This piece is both frame and guideway of a linear module. Heights are from its underside, widths from its middle.
- Machine seat: 60 x 600 mm. Twelve M5 socket screws from above, in rows 30 mm apart at 100 mm pitch, the first 50 mm from the end.
- Carriage: 38.8 mm wide, underside 8 mm high; two screw heads, within 9.7 mm of the middle, hang down to 7.35. It enters at the drive end with its balls and rubber wipers in place.
- Balls: 3 mm, in rows at ±19.7 mm, 11.5 and 18 mm high, bearing at 45°. Between the rows, carriage parts reach out to 22.15 mm.
- Seals on the carriage, 21.9 mm high, must be pressed 0.1 mm.
- End supports: at each end four M4 screws at ±26 mm, 5 and 13.5 mm high, and two 3 mm dowels at ±15 mm, 3.5 mm high. At the drive end a bearing retainer, 39 mm wide with its underside 7 mm high, reaches 5 mm into the channel.
- Sensor rail, on either side: six M2.5 screws, 14.2 mm high, at 100 mm pitch, the first 50 mm from the end.
- Load: 594 N down on one side, 300 N up on the other; 1,015 N thrust at the drive end.
- Dry rooms; 600 a year.

The ball tracks must be hard, while the rest must take threads and screws. C45 allows both: it is induction hardened to 58 HRC along the tracks only. A drawn U-profile saves most of the milling in the channel. After hardening it is straightened and ground.

The top is at 22 mm, which presses the seals by 0.1. The 40 mm channel leaves 0.6 mm beside the carriage and walls 10 mm thick. Between the ball rows they are relieved to 22.3 mm. That still leaves 1.7 mm of steel inside the upper M4 threads, and 1.2 at the drive end's chamfer.

The floor is 6.5 mm, which is 0.5 under the bearing retainer and 0.85 under the carriage's screw heads. Counterbores go 4.2 mm deep, so a 5 mm screw head ends at 7.3 mm, 0.7 under the carriage, with 2.3 mm of steel below it. The carriage's own screw heads pass between the two rows, 1.1 mm clear of them.

Each track has a radius of 1.58 mm, a little over the ball's 1.5, so the ball touches on its 45° line. At the drive end the tracks widen by 0.15 mm over 1.5 mm, and chamfers lead in the rubber.

The model, in build123d:

```python
"""Rail."""

from build123d import *

SIDES = (-1, 1)
LEAD_IN = 0.5
PITCH = {2.5: 0.45, 3: 0.5, 4: 0.7, 5: 0.8}  # ISO 261 coarse
CLEAR = {2.5: 2.9, 3: 3.4, 4: 4.5, 5: 5.5}  # ISO 273 medium
RAIL_L, RAIL_W, RAIL_H = 600, 60, 22
CHANNEL_W, FLOOR_T, FLOOR_R = 40, 6.5, 1
RAIL_TOP_C, RAIL_FOOT_C, RAIL_EDGE_C = 1.3, 1, 0.3
BAND_Z, BAND_DEPTH = (8.7, 17.5), 0.4
DATUM_Z, DATUM_DEPTH = 16.3, 0.4  # V-groove that marks the datum side
HOLE_FIRST, HOLE_PITCH, HOLE_COUNT = 50, 100, 6
HOLE_X = [HOLE_FIRST + k * HOLE_PITCH for k in range(HOLE_COUNT)]
SIDE_HOLE_M, SIDE_HOLE_Z, SIDE_HOLE_DEPTH = 2.5, 14.2, 4  # for a sensor rail
BASE_M, BASE_ROWS, BASE_SINK_D, BASE_SINK = 5, 30, 9.5, 4.2  # for ISO 4762 M5 screws
END_M, END_Y, END_Z, END_DEPTH = 4, 26, (5, 13.5), 9.5
END_HOLES = [(s * END_Y, z) for s in SIDES for z in END_Z]
DOWEL_SEAT_D = 2.98
DOWEL_IN = 4.5
DOWEL_ROOM = 1
DOWEL_HOLES = [(s * 15, 3.5) for s in SIDES]
GUIDE_BALL = 3
RACE_R, CONTACT_ANGLE = 1.58, 45
ROW_Y, ROW_Z = 19.7, (11.5, 18)
ROW_MID = sum(ROW_Z) / 2
RACE_SHIFT = Vector(RACE_R - GUIDE_BALL / 2, 0).rotate(Axis.Z, CONTACT_ANGLE)
RAIL_TRACKS, BLOCK_TRACKS = ([(s * (ROW_Y + way * RACE_SHIFT.X), z + way * t * RACE_SHIFT.Y) for s in SIDES for t, z in zip(SIDES, ROW_Z)] for way in SIDES)
RAMP, RAMP_L = 0.15, 1.5  # the tracks widen at the rail's drive end
RELIEF_Y = 22.3  # the rail's wall is relieved between the rows
MAX = (Align.CENTER, Align.CENTER, Align.MAX)


def facing(way, points):
    """Places on a face that looks that way."""
    return Locations(*[Plane(origin=p, z_dir=way) for p in points])


def end_face(x, way, holes):
    """Places (y, z) on a face across the rail."""
    return facing((way, 0, 0), [(x, y, z) for y, z in holes])


def hole(d, depth, lead_in=0):
    Cylinder(d / 2, depth, align=MAX, mode=Mode.SUBTRACT)
    if lead_in:
        Cone(d / 2, d / 2 + lead_in, lead_in, align=MAX, mode=Mode.SUBTRACT)


def drilled_depth(m, depth):
    return round(depth + 2 * PITCH[m], 1)


def tapped(m, depth):
    hole(m, depth)
    hole(m - PITCH[m], drilled_depth(m, depth))


def both_sides(half):
    """An outline from its half at +y, given from the bottom up."""
    return half + [(-y, z) for y, z in reversed(half)]


def track_ramps(x, way, tracks):
    """Widens the ball tracks toward an end face."""
    with end_face(x, way, tracks):
        Cone(RACE_R, RACE_R + RAMP, RAMP_L, align=MAX, mode=Mode.SUBTRACT)


y = RAIL_W / 2
with BuildPart() as rail:
    with BuildSketch(Plane.YZ):
        Polygon(*both_sides([(y - RAIL_FOOT_C, 0), (y, RAIL_FOOT_C), (y, BAND_Z[0]), (y - BAND_DEPTH, BAND_Z[0] + BAND_DEPTH), (y - BAND_DEPTH, BAND_Z[1] - BAND_DEPTH),
                             (y, BAND_Z[1]), (y, RAIL_H - RAIL_TOP_C), (y - RAIL_TOP_C, RAIL_H)]), align=None)
        with Locations((0, FLOOR_T)):
            RectangleRounded(CHANNEL_W, RAIL_H, FLOOR_R, align=(Align.CENTER, Align.MIN), mode=Mode.SUBTRACT)
        with Locations((0, ROW_MID)):
            Rectangle(2 * RELIEF_Y, ROW_Z[1] - ROW_Z[0], mode=Mode.SUBTRACT)
        with Locations(*RAIL_TRACKS):
            Circle(RACE_R, mode=Mode.SUBTRACT)
        with Locations((y - BAND_DEPTH, DATUM_Z)):
            RegularPolygon(DATUM_DEPTH, 4, mode=Mode.SUBTRACT)
        with Locations(*[(s * CHANNEL_W / 2, RAIL_H) for s in SIDES]):
            RegularPolygon(RAIL_EDGE_C, 4, mode=Mode.SUBTRACT)
    extrude(amount=RAIL_L)
    track_ramps(0, -1, RAIL_TRACKS)
    for wall, (low, high) in ((CHANNEL_W / 2, (FLOOR_T + FLOOR_R, RAIL_H)), (RELIEF_Y, ROW_Z)):  # the carriage enters here: lead-ins for its wipers
        with BuildSketch(Plane.XY.offset(low)):
            with Locations(*[(0, s * wall) for s in SIDES]):
                RegularPolygon(LEAD_IN, 4)
        extrude(amount=high - low, mode=Mode.SUBTRACT)
    with BuildSketch(Plane.XZ):  # and for its side seals
        with Locations((0, RAIL_H)):
            RegularPolygon(LEAD_IN, 4)
    extrude(amount=y, both=True, mode=Mode.SUBTRACT)
    with Locations(*[(x, s * BASE_ROWS / 2, FLOOR_T + FLOOR_R) for x in HOLE_X for s in SIDES]):
        hole(CLEAR[BASE_M], FLOOR_T + FLOOR_R)
        hole(BASE_SINK_D, BASE_SINK + FLOOR_R)
    for s in SIDES:
        with facing((0, s, 0), [(x, s * (y - BAND_DEPTH), SIDE_HOLE_Z) for x in HOLE_X]):
            tapped(SIDE_HOLE_M, SIDE_HOLE_DEPTH)
    for x, way in ((0, -1), (RAIL_L, 1)):
        with end_face(x, way, END_HOLES):
            tapped(END_M, END_DEPTH)
        with end_face(x, way, DOWEL_HOLES):
            hole(DOWEL_SEAT_D, DOWEL_IN + DOWEL_ROOM)

result = rail.part
```
